Two camera frames lean out over the front of an indoor robot, and each needs a base member lying lengthwise on its top deck; that makes 120 a year. From the point where this member's axis meets the frame's rising strut, the 5 mm deck reaches 3 mm forward and 225 mm back, and M3 threaded posts stand beneath it at 43, 111 and 179 mm. The strut is 25 mm square slotted profile rising forward at 40 degrees; a flat plate on the outer faces joins the two, with M5 screws 18 and 44 mm behind the meeting point. The frame weighs 0.65 kg, centred 240 mm ahead of that point, and laboratories want to take it off easily.

Using the strut's own 25 mm slotted profile lets the joining plate lie flat across both, and its side slot takes the M5 nuts without drilling. So the rail is sawn stock with three holes.

The front end is cut 20 degrees off square, half the strut's 40, so that two equal faces meet. The length is 211 mm on the axis, inside the deck's edge at the rear.

The three 3.4 mm holes go straight down through the core at 43, 111 and 179 mm. A cap head of 5.5 mm drops through the 6.5 mm slot and seats on its floor, below the top face, so each screw clamps rail and deck to the post together. The frame's overhang pulls on the rear post with only 6.4 × 283 / 136 = 13 N, so M3 is ample. The profile is anodised after cutting.

The model, in CadQuery:

```python
"""Deck rail. The origin is where its axis meets the strut's; z runs to the rear, y up.

DECK_Y, RAIL_Y and DECK_POST_Y are places along the robot, counted to the rear.
"""

from math import radians, tan
import cadquery as cq

CLEAR_M3 = 3.4
DECK_Y = 8
DECK_POST_PITCH = 68
PROFILE, PROFILE_R, PROFILE_BORE, CORNER_VOID, CORNER_VOID_AT = 25, 1.5, 4.2, 3.6, 9.3
SLOT_W, SLOT_LIP, SLOT_ROOM, SLOT_SIDE, SLOT_FLOOR, SLOT_FLOOR_W = 6.5, 1.8, 12, 7.2, 4.3, 6.2
HALF = PROFILE / 2
RAIL_Y = -103
RAIL_L = 211
STRUT_ANGLE = 40
DECK_POST_Y = [DECK_Y + k * DECK_POST_PITCH for k in (-1, 0, 1)]


def profile(length):
    slot = [(SLOT_FLOOR, SLOT_FLOOR_W / 2), (SLOT_SIDE, SLOT_ROOM / 2), (HALF - SLOT_LIP, SLOT_ROOM / 2), (HALF - SLOT_LIP, SLOT_W / 2), (HALF, SLOT_W / 2)]
    section = (
        cq.Workplane("XY")
        .rect(PROFILE, PROFILE)
        .extrude(length)
        .edges("|Z")
        .fillet(PROFILE_R)
    )
    groove = (
        cq.Workplane("XY")
        .polyline([(x, -y) for x, y in slot] + slot[::-1])
        .close()
        .extrude(length)
    )
    for k in range(4):
        section = section.cut(groove.rotate((0, 0, 0), (0, 0, 1), 90 * k))
    voids = (
        cq.Workplane("XY")
        .rarray(2 * CORNER_VOID_AT, 2 * CORNER_VOID_AT, 2, 2)
        .circle(CORNER_VOID / 2)
        .extrude(length)
    )
    bore = cq.Workplane("XY").circle(PROFILE_BORE / 2).extrude(length)
    return section.cut(voids).cut(bore)


def member(length, mitre=0):
    """The cut at z = 0 moves along the member by tan(mitre) for each millimetre of y."""
    rise = PROFILE * tan(radians(mitre))
    waste = (
        cq.Workplane("YZ")
        .polyline([(-PROFILE, -2 * PROFILE), (PROFILE, -2 * PROFILE), (PROFILE, rise), (-PROFILE, -rise)])
        .close()
        .extrude(PROFILE, both=True)
    )
    return profile(length + PROFILE).translate((0, 0, -PROFILE)).cut(waste)


def make_deck_rail():
    holes = (
        cq.Workplane("XZ")
        .pushPoints([(0, y - RAIL_Y) for y in DECK_POST_Y])
        .circle(CLEAR_M3 / 2)
        .extrude(PROFILE, both=True)
    )
    return member(RAIL_L, STRUT_ANGLE / 2).cut(holes)


result = make_deck_rail()
```
